- 100,000 a year, two in each toy dinosaur. The gear turns a decorative dome on the side of its head.
- Datum: the dome's axis; distances run out from the robot's middle plane.
- Head's side wall at 39.2.
- Fixed peg, 6.6 mm across, from 39.2 outward.
- Driving gear: 20 teeth, module 0.8, 24.8 mm from the axis, faces at 39.4 and 41.7.
- Dome: hollow, inner radius 14.7, foot at 43.7. Two opposite cam lobes on its rim reach 18.1 mm from the axis and down to 42.6. The dome must turn with the gear and keep the lobes' places.
- Speed about 118 rpm. The load is only friction and a light lever that the lobes lift.
- Runs dry, open to dust.

The centre distance fixes the teeth: 24.8 mm at module 0.8 needs 62 in all, so this gear has 42. With so little load, ABS is enough, injection moulded with the teeth in the core.

The teeth are 3 mm long and cover the driver's face except for 0.1 mm at the head. The hub stands 0.1 mm proud of them, so only a small ring can rub on the head, and it has 0.2 mm of room there. Its bore is 0.25 mm over the peg.

Behind the teeth is a flange of 17.6 mm radius, 1.2 mm thick. It lies over the driver's teeth and has two notches that take the dome's lobes, so the dome cannot slip round.

A raised ring, 0.04 mm over the dome's inner radius, holds the dome by a press fit without glue. The space between hub and rim is cored out to keep walls even.

The part in FreeCAD (millimetres):

```python
"""Dome gear. Its flange lies over the driving gear's teeth, and has a notch for each lobe of the dome."""

import math
import FreeCAD as App
import Part
from FreeCAD import Vector

LOW_DRAFT = 0.6
LEAD_IN = 0.3
RUN, END_FLOAT = 0.25, 0.2  # running clearance of moulded bores; end play at each face of a gear


def polar(r, angle):
    return Vector(r * math.cos(math.radians(angle)), r * math.sin(math.radians(angle)), 0)


def slope(angle):
    return math.tan(math.radians(angle))


HALF_WIDTH = 37.5
OUTER_MODULE = 0.8
OUTER_BACKLASH = 0.14
TRIM_WALL = 1.5
TRIM_GAP = 0.2
RIM_T = 1.2
HEAD_X = HALF_WIDTH + TRIM_GAP + TRIM_WALL
BOSS_PRESS = 0.08
DOME_TEETH = 42
DOME_GEAR_X, DOME_FLANGE_X, DOME_X0, DOME_FLANGE_R = HEAD_X + END_FLOAT, 42.5, 43.7, 17.6
DOME_R = 16.3
DOME_SKIRT_X = 45
DOME_WALL = 1.6
LOBES = 2
LOBE_R = 18.1
LOBE_D = 6.4
DOME_SHANK_D = 6.6


def post(a, b, d, draft=LOW_DRAFT):
    """A round boss or core from point a, where it is d across, narrowing to point b."""
    way = b - a
    if draft:
        return Part.makeCone(d / 2, d / 2 - way.Length * slope(draft), way.Length, a, way)
    return Part.makeCylinder(d / 2, way.Length, a, way)


def hole(a, b, d, lead_in=LEAD_IN, draft=0.0):
    """The core of a hole from its mouth a, which has a lead-in, to b, where it is d across."""
    way = b - a
    mouth = d + 2 * way.Length * slope(draft)
    core = post(a, b, mouth, draft)
    if lead_in:
        core = core.fuse(Part.makeCone(mouth / 2 + lead_in, mouth / 2 - 0.1, lead_in + 0.1, a, way))
    return core


def turned(*corners):
    """Revolves the section with these (radius, z) corners about z."""
    points = [Vector(r, 0, z) for r, z in corners]
    return Part.Face(Part.makePolygon(points + points[:1])).revolve(Vector(0, 0, 0), Vector(0, 0, 1), 360)


def gear(module, teeth, shift=0.0, thinning=0.0, topping=0.0):
    """Involute outline, 20 degrees, with a tooth on +x."""
    pitch_r, pressure = module * teeth / 2, math.radians(20)
    base_r, tip_r, root_r = pitch_r * math.cos(pressure), pitch_r + module * (1 + shift) - topping, pitch_r - module * (1.25 - shift)
    thick = module * (math.pi / 2 + 2 * shift * math.tan(pressure)) - thinning

    def half(r):
        roll = math.acos(min(base_r / r, 1))
        return math.degrees(thick / (2 * pitch_r) + math.tan(pressure) - pressure - math.tan(roll) + roll)

    foot_r = base_r if base_r > root_r + 0.1 else root_r
    flank, edges = (foot_r, (foot_r + tip_r) / 2, tip_r), []
    for k in range(teeth):
        at, pitch = 360 * k / teeth, 360 / teeth
        up, down = [polar(r, at - half(r)) for r in flank], [polar(r, at + half(r)) for r in flank[::-1]]
        before, after, following = (polar(root_r, a) for a in (at - half(root_r), at + half(root_r), at + pitch - half(root_r)))
        if foot_r > root_r:
            edges.append(Part.makeLine(before, up[0]))
        edges += [Part.Arc(*up).toShape(), Part.makeLine(up[-1], down[0]), Part.Arc(*down).toShape()]
        if foot_r > root_r:
            edges.append(Part.makeLine(down[-1], after))
        edges.append(Part.makeLine(after, following))
    return Part.Wire(edges)


def lobe(start, end, grow=0.0):
    """The cam lobe on the dome's rim, on +x, from z = start to end."""
    outer = Part.makeCylinder(LOBE_D / 2 + grow, end - start, Vector(LOBE_R - LOBE_D / 2, 0, start))
    return outer.cut(Part.makeCylinder(DOME_R - DOME_WALL + 0.2 - grow, end - start, Vector(0, 0, start)))


ring_bore = OUTER_MODULE * (DOME_TEETH - 2.5) - 3.6
ring = post(Vector(0, 0, DOME_FLANGE_X), Vector(0, 0, DOME_X0), 2 * DOME_FLANGE_R, draft=0)
ring = ring.makeFillet(0.3, [e for e in ring.Edges if e.CenterOfMass.z > DOME_X0 - 0.01])
for k in range(LOBES):
    notch = lobe(DOME_FLANGE_X, DOME_X0, 0.1)
    ring = ring.cut(notch.rotated(Vector(0, 0, 0), Vector(0, 0, 1), 360 * k / LOBES))

# The teeth narrow away from the flange
teeth_h = DOME_FLANGE_X - (DOME_GEAR_X + 0.1)
outline = gear(OUTER_MODULE, DOME_TEETH, 0, OUTER_BACKLASH / 2, 0.1)
narrowed = outline.makeOffset2D(-teeth_h * slope(LOW_DRAFT), join=2).Wires[0]
teeth = Part.makeLoft([outline.translated(Vector(0, 0, DOME_FLANGE_X)), narrowed.translated(Vector(0, 0, DOME_GEAR_X + 0.1))], True, True)
ring = ring.fuse(teeth).removeSplitter()

# between hub and rim
room = turned((DOME_SHANK_D / 2 + 1.4, DOME_GEAR_X), (ring_bore / 2, DOME_GEAR_X), (ring_bore / 2 - 0.1, DOME_FLANGE_X), (DOME_SHANK_D / 2 + 1.5, DOME_FLANGE_X))
room = room.makeFillet(0.6, [e for e in room.Edges if e.CenterOfMass.z > DOME_FLANGE_X - 0.01])
ring = ring.cut(room)

spigot = DOME_R - DOME_WALL + BOSS_PRESS / 2  # the dome is pressed on it
rim = turned((spigot - RIM_T, DOME_X0), (spigot, DOME_X0), (spigot, DOME_SKIRT_X - LEAD_IN), (spigot - LEAD_IN, DOME_SKIRT_X), (spigot - RIM_T + 0.1, DOME_SKIRT_X))
boss = post(Vector(0, 0, DOME_GEAR_X + 0.1), Vector(0, 0, DOME_GEAR_X), DOME_SHANK_D + 2.6, draft=0)
ring = ring.fuse(rim).fuse(boss)
ring = ring.cut(hole(Vector(0, 0, DOME_X0), Vector(0, 0, DOME_GEAR_X), DOME_SHANK_D + RUN, draft=LOW_DRAFT))

result = ring.removeSplitter()
Part.show(result)
```
